- Keeps dirt and water out of a sprung post that carries a mower's floating shell.
- Datum: post axis, and the top of the fixed cap at its foot.
- Lower end: a tube on the cap, 18 mm across, up to z +6.
- Upper end: a stud with a 12 mm round shank from z +30.2 to +33.5, directly above a hexagon 15 mm across flats.
- Between them a spring, 15 mm across, must stay free.
- The stud rises by 8 mm when the shell is lifted, and leans up to 19° any way in a collision, about a point at z +18.
- A lift is sensed at about 4 mm. The seal may add 2 N there at most.
- Air can pass through a hole in the stud.
- Two screw heads stand 18.7 mm from the axis.
- Outdoors all year, under the shell. 120,000 a year.

Softness decides this part: 2 N at 4 mm of lift is not much for rubber. Four folds with walls of only 0.9 mm share the movement, so each one opens by 2 mm at the full 8 mm and they can also fan out when the post leans. Whether the force stays below 2 N is still to be tested.

The folds lie between about 10 and 16 mm from the axis. That clears the spring by 2.5 mm and the screw heads by nearly 3 mm.

Both ends hold by their own stretch, without clips. The lower collar has a 17.4 mm bore for the 18 mm tube. The upper one is 11.6 mm for the 12 mm shank, and rests on the hexagon so that it can't slide down. EPDM stands sun, ozone and frost. The mould splits along the axis, and the bellows is stripped off its core; the collar then stretches by about two thirds to pass the folds.

The part in build123d (millimetres):

```python
"""Post bellows. The top of the cap, z 0 in the brief, lies at z = 153 here."""

import math
from build123d import *

WALL = 3
TRAY_Z = 150
FLEX_Z = 161
FLEX_L = 20


def rounded(points, radius=0):
    """A polygon as a face; a third number rounds that corner, else radius does."""
    corners, marks, edges = [Vector(p[0], p[1]) for p in points], [], []
    for k, p in enumerate(corners):
        r = points[k][2] if len(points[k]) > 2 else radius
        a, b = (corners[k - 1] - p).normalized(), (corners[(k + 1) % len(corners)] - p).normalized()
        half = math.radians(a.get_angle(b)) / 2
        marks.append((p + a * (r / math.tan(half)), p + (a + b).normalized() * (r / math.sin(half) - r), p + b * (r / math.tan(half))) if r else (p, p, p))
    for (start, mid, end), following in zip(marks, marks[1:] + marks[:1]):
        edges += [Edge.make_three_point_arc(start, mid, end)] if (end - start).length > 1e-9 else []
        edges.append(Edge.make_line(end, following[0]))
    return Face(Wire(edges))


def section(points):
    """A half section (radius, z) to revolve."""
    return Plane.XZ * rounded(points)


def folds(inner, outer, z0, z1, count, wall):
    """The inside of a bellows from z0 to z1, upward, and its outside, downward."""
    step = (z1 - z0) / (2 * count)
    reach = wall * math.hypot(outer - inner, step) / step / 2
    corners = [(outer if k % 2 else inner, z0 + k * step) for k in range(2 * count + 1)]
    flat = lambda r, z, way: [(r + way * wall / 2, z + k * step * (reach - wall / 2) / (outer - inner)) for k in (-1, 1)]
    inside = [p for k, (r, z) in enumerate(corners) for p in ([(r - reach, z)] if k % 2 else flat(r, z, -1))]
    outside = [p for k, (r, z) in enumerate(corners) for p in (flat(r, z, 1) if k % 2 else [(r + reach, z)])]
    return inside, outside[::-1]


STUD_Z = FLEX_Z + FLEX_L


def post_bellows_section():
    low, high = TRAY_Z + WALL, STUD_Z + 2.2
    inside, outside = folds(10.5, 15.5, low + 5, high - 1.5, 4, 0.9)
    return [(8.7, low), (8.7, low + 4), *inside[1:-1], (10, high), (5.82, high), (5.82, high + 3)], [(8, high + 3), (8.5, high + 1.2), (outside[0][0], high + 1.2), *outside, (outside[-1][0], low)]


inside, outside = post_bellows_section()
with BuildPart() as bellows:
    revolve(section(inside + outside), Axis.Z)

result = bellows.part
```
